Two side doors on the head of our wire bonder are held shut by magnets. We need one bracket that gives both magnets something to hold and also carries the lower edge of the front cover.

Datum: the frame's front face, midway between its two M4 threads, which are 20 mm left and right. That face is 30 mm high.

The magnets are 10 mm across. Shut, they meet the bracket 88 mm left and right of centre, facing inward, 18 mm behind the datum and level with it. The front cover has two bosses with M4 threads, 77 mm left and right and 101 mm down, screwed from behind. Their rear faces are 1.9 mm ahead of the datum. Hand levers move up to 64 mm left of centre, between the frame and the cover's side. On the right a 13 mm lamp neck crosses 37 mm down, and its rear side is 3.5 mm ahead of the datum.

Loads are light: the doors' pull and a share of the cover. Dry room, 300 a year.

The magnets only hold on something magnetic, which rules out aluminium. Galvanised steel sheet does the job and needs no further finish. It is laser-cut and folded, with no tooling to pay for at 300 a year.

At 1.9 mm the sheet passes behind the lamp neck with 1.6 mm to spare. A strip 20 mm high crosses the frame's face on two M4 screws. Its ends are folded back as strikes, 88 mm from the centre and 26 mm long. Each 10 mm magnet lands fully on flat metal, with 3 mm left at the rear edge and 5 mm above and below.

Two legs, 11.5 mm wide, hang from the strip to the cover's bosses. Their inner edges are 71 mm from the centre, which clears the hand levers by 7 mm. Their outer edges stop at 82.5 mm, because the bends begin at 84.2 mm and a leg that ran into one would be distorted. The inner corners at the legs' roots have a 4 mm radius.

CAD program (build123d, mm):

```python
"""Catch bracket."""

from build123d import *

X, Y, Z = Vector(1, 0, 0), Vector(0, 1, 0), Vector(0, 0, 1)
ADD = Mode.ADD
CUT = Mode.SUBTRACT
SIDES = (-1, 1)


def seat(at, out=Z, across=None):
    """A place whose z axis points out of the work, as a screw's head does."""
    return Location(Plane(origin=at, z_dir=out, x_dir=across))


def raised(seats, by):
    return [s * Pos(0, 0, by) for s in seats]


def within(frames, seats):
    return [f * s for f in frames for s in seats]


CLEAR = {2: 2.4, 3: 3.4, 4: 4.5, 5: 5.5, 6: 6.6, 8: 9}
FRAME_FRONT = -125
CATCH_X = -132
SHEET, CATCH_Y, CATCH_Z, STRAP_Z = 1.9, 88, 346, 465
CATCH_SEATS = [seat((CATCH_X, s * 20, CATCH_Z), X) for s in SIDES]
FACE_SEATS = [seat((x, s * y, z), -X) for x, y, z in ((CATCH_X, 77, 245), (FRAME_FRONT + SHEET, 70, STRAP_Z)) for s in SIDES]
FACE_SEATS[:2] = raised(FACE_SEATS[:2], -SHEET)


def rounds(seats, d, z0, z1, mode=ADD):
    with Locations(*raised(seats, (z0 + z1) / 2)):
        Cylinder(d / 2, abs(z1 - z0), mode=mode)


def bores(seats, d, z0, z1):
    rounds(seats, d, z0, z1, CUT)


def outline(*corners):
    """A closed sketch through (u, v) or (u, v, corner radius)."""
    with BuildSketch(mode=Mode.PRIVATE) as sketch:
        Polygon(*[c[:2] for c in corners], align=None)
        for c in corners:
            if len(c) > 2 and c[2] > 0:
                fillet(sketch.vertices().sort_by_distance((*c[:2], 0))[0], c[2])
    return sketch.sketch


def prism(sketch, plane, a, b, taper=0):
    """The sketch on the plane, drawn from height a to b, narrowing toward b."""
    face = sketch.face() if sketch.face().normal_at().Z > 0 else -sketch.face()
    solid = Solid.extrude_taper(face, Z * abs(b - a), taper) if taper else Solid.extrude(face, Z * abs(b - a))
    return plane.offset(a) * (solid if solid.center().Z * (b - a) > 0 else solid.mirror(Plane.XY))


def front(sketch, x0, x1, mode=ADD, taper=0):
    add(prism(sketch, Plane.YZ, x0, x1, taper), mode=mode)


def channel(half, leg, t, r):
    """Section of a strip bent up at both ends; its web lies from -t to 0."""
    return outline((-half, leg), (-half, -t, r + t), (half, -t, r + t), (half, leg), (half - t, leg), (half - t, 0, r), (t - half, 0, r), (t - half, leg))


leg = FACE_SEATS[1].position
inner, outer, low = leg.Y - 6, leg.Y + 5.5, leg.Z - CATCH_Z - 8
with BuildPart() as bracket:
    add(prism(channel(CATCH_Y, 26, SHEET, SHEET), Plane((0, 0, 0), x_dir=Y, z_dir=Z), -10, 10))
    fillet(bracket.edges().filter_by(Axis.Y).group_by(Axis.X)[0], 3)
    for s in SIDES:
        front(outline((s * (inner - 6), 0), (s * (inner - 6), -10), (s * inner, -10, 4), (s * inner, low, 3), (s * outer, low, 3), (s * outer, 0)), 0, SHEET)
    bores(within([Pos(-CATCH_X, 0, -CATCH_Z)], CATCH_SEATS + FACE_SEATS[:2]), CLEAR[4], -3, 3)

result = bracket.part
```
